Thirteen leads and hoses with a total section of 211 mm² pass down the middle of a robot's first joint, through a hollow shaft that spins at up to about 3,900 rpm around them, and something must keep the two apart. The part turns with the shoulder: at the top it is held in a 27 mm bore through a 9 mm floor, whose lower mouth has a 0.5 mm chamfer out to 28 mm, and 117 mm below that floor's underside it holds a cable guard by a 25.5 mm bore with an inner groove. Between them it passes a reducer bore of 29 mm and a shaft bore of 30 mm. The harness twists and rubs inside through 230° each way, dry and indoors; the works needs 3,000 a year and fits it from below by hand.

The gap between a spinning shaft and rubbing cables calls for a smooth, slippery tube. I choose acetal, turned from tube.

An outside of 28 mm leaves 0.5 mm all round in the reducer and 1 mm in the shaft. A 2.5 mm wall then gives a 23 mm bore of 415 mm², so the harness fills about half and can still twist.

There is no room for screws, so both ends snap in. The upper seat is 27.06 mm in diameter, a light press, with a bead standing out 0.35 mm behind the floor. Pushing it through squeezes the end by about 0.76 mm, or 2.8% of the diameter. In a closed ring, at some 1,800 MPa, that is 50 MPa round a 2 mm wall, which over the bead's 3 mm presses outward with 1.9 kN; on its 16° slope, with a friction of 0.2, the push is about 1 kN. Bare hands can't give that, so four saw cuts straight across part the end into eight fingers. Each is a cantilever, 9.8 mm long up to the bead's slope, with a second moment of area of 7.6 mm⁴. Bent in by 0.38 mm, at acetal's full 2,800 MPa, it presses outward with 26 N. All eight press with about 210 N, and on the same slope the push is about 110 N, which the heel of a hand can give. The fingers' roots stretch by less than 2%, which acetal bears.

The cuts are 0.6 mm wide, much narrower than any lead, and their edges are broken inside, where the harness rubs. They end 0.6 mm above the floor's underside, so the sleeve stays closed towards the spinning parts. The press fit grips mainly at the fingers' roots. When the acetal creeps and the press fit relaxes, the bead still holds.

The lower end has a shorter seat and the same bead for the guard. It has no cuts, but here the guard's neck, acetal 1.5 mm thick, gives as well, and each ring takes about half of the 0.76 mm, or 1.5%. At some 2,200 MPa that is 33 MPa round the sleeve's 1.3 mm wall, which over 3 mm presses outward with 0.8 kN, and the push is about 0.4 kN. That is too much for bare hands from below, so before the harness goes in, the works must draw the guard on with an M10 screw through the sleeve, against a cup that stands on the floor. The shoulders at both ends set the 117 mm between floor and guard. The upper one is 28 mm across, as wide as the chamfered mouth of the floor's bore, so a flat one would touch only with its edge. I make it a 45° cone, which lies in the chamfer and fills 0.47 mm of its 0.5 mm all round. A chamfer cut 0.2 mm too large or too small moves the guard by as much, and the guard has 1 mm to the end of the shaft.

The model, in FreeCAD:

```python
"""Cable sleeve 1. Keeps the harness off a gear's fast hollow shaft."""

import FreeCAD as App
import Part
from FreeCAD import Vector


def turned(profile):
    """A closed profile of (r, level) revolved about the z axis."""
    corners = [Vector(r, 0, level) for r, level in profile]
    face = Part.Face(Part.makePolygon(corners + corners[:1]))
    return face.revolve(Vector(0, 0, 0), Vector(0, 0, 1), 360)


class Sleeve:
    def __init__(self, d, bore, length, seat, seat_l, tail=0, tail_l=0):
        self.d = d
        self.bore = bore
        self.length = length
        self.seat = seat
        self.seat_l = seat_l
        self.tail = tail  # a second seat, at the far end
        self.tail_l = tail_l


SLEEVE_1 = Sleeve(28, 23, 117, 27, 9.6, 25.5, 2.6)
FIT = 0.02  # three times this is the interference of each seat, on the diameter
BEAD, BEAD_L = 0.35, 3  # snaps out behind the seat and keeps a sleeve in when the acetal has crept
FINGERS, SLIT_W, SLIT_END = 8, 0.6, 0.6  # at the upper end, which is pushed in by hand; the slits' edges are broken inside


def sleeve_profile(sleeve):
    inner = sleeve.bore / 2

    def nose(d, catch, slope=0):
        seat, top = (d + 3 * FIT) / 2, catch + BEAD_L
        return [(inner, top - 0.3), (inner + 0.3, top), (seat - 0.3, top), (seat + BEAD, catch + 0.8), (seat + BEAD, catch), (seat, catch),
            (seat, slope * (sleeve.d / 2 - seat)), (sleeve.d / 2, 0)]
    far = nose(sleeve.tail, sleeve.tail_l) if sleeve.tail else [(inner, -0.6), (inner + 0.6, 0), (sleeve.d / 2, 0)]
    # The upper shoulder slopes at 45 degrees and lies in the chamfer of the floor's bore
    return nose(sleeve.seat, sleeve.seat_l, 1) + [(r, -sleeve.length - level) for r, level in far[::-1]]


def slits(sleeve):
    """The saw cuts that part the upper end into fingers."""
    cut = Part.makeBox(sleeve.d / 2, SLIT_W, sleeve.seat_l + BEAD_L, Vector(sleeve.bore / 4, -SLIT_W / 2, SLIT_END))
    return [cut.rotated(Vector(0, 0, 0), Vector(0, 0, 1), 360 * k / FINGERS) for k in range(FINGERS)]


sleeve = SLEEVE_1

tube = turned(sleeve_profile(sleeve))
result = tube.cut(slits(sleeve))
Part.show(result)
```
